The thumb presses this button to throw the tips off a pipette: 7.5 mm of travel, up to 50 N.

Use the axis of the 3 mm steel push bar as datum, with zero height at the button's lower end at rest. The bar comes up from below and ends at 30.25. It must be gripped there for good, over its knurled top 8 mm. The handle guides the button in a shaft 8.4 mm wide, from 4.6 mm on the plunger side of the bar to 3.3 mm on the outer side. The shaft's mouth is at 15.35, where the handle has a flat step. These are its sizes there; downward each side draws in at 0.6°. Below 13 only a groove in the outer wall is left of it. Above the step there is open space outward for the thumb. A return spring, 4.4 mm outside, pushes on the lower end round the bar, and a fixed rib 7.5 mm below stops it. Ethanol wipes; 20,000 a year.

The thumb wants a broad pad and the handle offers a narrow shaft, so the shape is a pad on a post. Acetal slides in the handle without grease and moulds in one piece.

The post is 8 × 7.5 mm at the pad and has the shaft's taper, which leaves 0.33 mm of play a side at rest and 0.25 mm when pressed. It reaches 15 mm below the shaft's mouth at rest and 23 mm when pressed. Its lower end is both spring seat and stop.

The pad is 16 mm wide and reaches 13.3 mm outward from the bar. Its underside lies at 27.85 mm, so 5 mm remains above the step at full travel. The top slopes down outward and has five ridges, 0.35 mm proud. It is cored from below to about 2 mm walls.

The bar's hole is 2.94 mm at the top for a press on the knurl. Below that it widens, so the bar starts freely.

CAD program (CadQuery, mm):

```python
"""Ejector button. X runs outward from the plunger's axis, so the push bar's axis is at X = 15.2; Z = 0 is the button's lower end."""

import cadquery as cq

DRAFT = 0.6
lead = 0.5
turns_over = 0.5
eject_travel = 6.5
eject_gap = 1
collar_z = 142
collar_h = 9.5
step_x = 10.6
spindle_z = 198
spindle_hex_len = 22
nut_h = 8
nut_z = spindle_z + spindle_hex_len + turns_over * lead
frame_z = 209
frame_lip = 1.5
frame_h = nut_z + nut_h + frame_lip - frame_z
post_back, pad_z, pad_tip = 18.3, 265.1, 28.5
pad_top, ridge_x, ridge_pitch, ridges = [(10, 5.3), (19, 4.6), (29, 2.3)], 16, 2.3, 5
post_w = 8
pad_w = 16
pushbar_x = 15.2
pushbar_d = 3
pushbar_len = 113
knurl_len = 8
foot_floor = 2
foot_z = collar_z + collar_h + eject_gap
pushbar_z = foot_z + foot_floor
button_z = frame_z + frame_h + eject_travel + eject_gap
wall = 2
post_r, pad_r = 2.5, 6


def above(curve, drop=0.0):
    """All that lies over an arc, seen from the front."""
    start, mid, end = [(x, z - drop) for x, z in curve]
    return (
        cq.Workplane("XZ")
        .moveTo(*start)
        .threePointArc(mid, end)
        .lineTo(end[0], end[1] + 20)
        .lineTo(start[0], start[1] + 20)
        .close()
        .extrude(20, both=True)
    )


def tongue(plane, x0, x1, width, radius):
    """A rectangle with its two far corners rounded."""
    return (
        cq.Workplane(plane)
        .moveTo(x0, -width / 2)
        .lineTo(x1 - radius, -width / 2)
        .tangentArcPoint((radius, radius))
        .lineTo(x1, width / 2 - radius)
        .tangentArcPoint((-radius, radius))
        .lineTo(x0, width / 2)
        .close()
    )


under, depth = pad_z - button_z, pushbar_z + pushbar_len - button_z
face = [(x, under + z) for x, z in pad_top]
back = step_x + 0.2

button = (
    tongue(cq.Plane((0, 0, under)), back, pad_tip, pad_w, pad_r)
    .extrude(6, taper=1.5)
    .cut(above(face))
)
for end, radius in ((">Z", 1.4), ("<Z", 0.8)):
    button = button.faces(end).edges().filter(lambda e: e.Center().x > step_x + 1).fillet(radius)

crest = cq.Edge.makeThreePointArc(*[cq.Vector(x, 0, z - 0.3) for x, z in face])
spots = [
    crest.positionAt((ridge_x + k * ridge_pitch - face[0][0]) / (face[-1][0] - face[0][0]))
    for k in range(ridges)
]
button = button.union(
    cq.Workplane("XZ")
    .pushPoints([(p.x, p.z) for p in spots])
    .circle(0.65)
    .extrude((pad_w - 6) / 2, both=True)
)

# cored from below
core_x0, core_x1, core_y, core_r = back + wall, pad_tip - wall, pad_w / 2 - wall, pad_r - wall
core = (
    cq.Workplane("XY", origin=(0, 0, under))
    .moveTo(core_x0, -core_y)
    .lineTo(core_x1 - core_r, -core_y)
    .tangentArcPoint((core_r, core_r))
    .lineTo(core_x1, core_y - core_r)
    .tangentArcPoint((-core_r, core_r))
    .lineTo(core_x0, core_y)
    .lineTo(core_x0, post_w / 2)
    .lineTo(post_back - post_r, post_w / 2)
    .tangentArcPoint((post_r, -post_r))
    .lineTo(post_back, -post_w / 2 + post_r)
    .tangentArcPoint((-post_r, -post_r))
    .lineTo(core_x0, -post_w / 2)
    .close()
    .extrude(6, taper=1)
    .cut(above(face, wall))
)
button = button.cut(core)

post = tongue(
    cq.Plane((0, 0, under), (1, 0, 0), (0, 0, -1)), back, post_back, post_w, post_r
).extrude(under, taper=DRAFT)
button = button.union(post)

socket = cq.Solid.makeCone(
    pushbar_d / 2 + 0.3, pushbar_d / 2 + 0.06, depth - knurl_len, cq.Vector(pushbar_x, 0, 0)
)
grip = cq.Workplane("XY").center(pushbar_x, 0).circle(pushbar_d / 2 - 0.03).extrude(depth)
button = button.cut(cq.Workplane(obj=socket)).cut(grip)

result = button
```
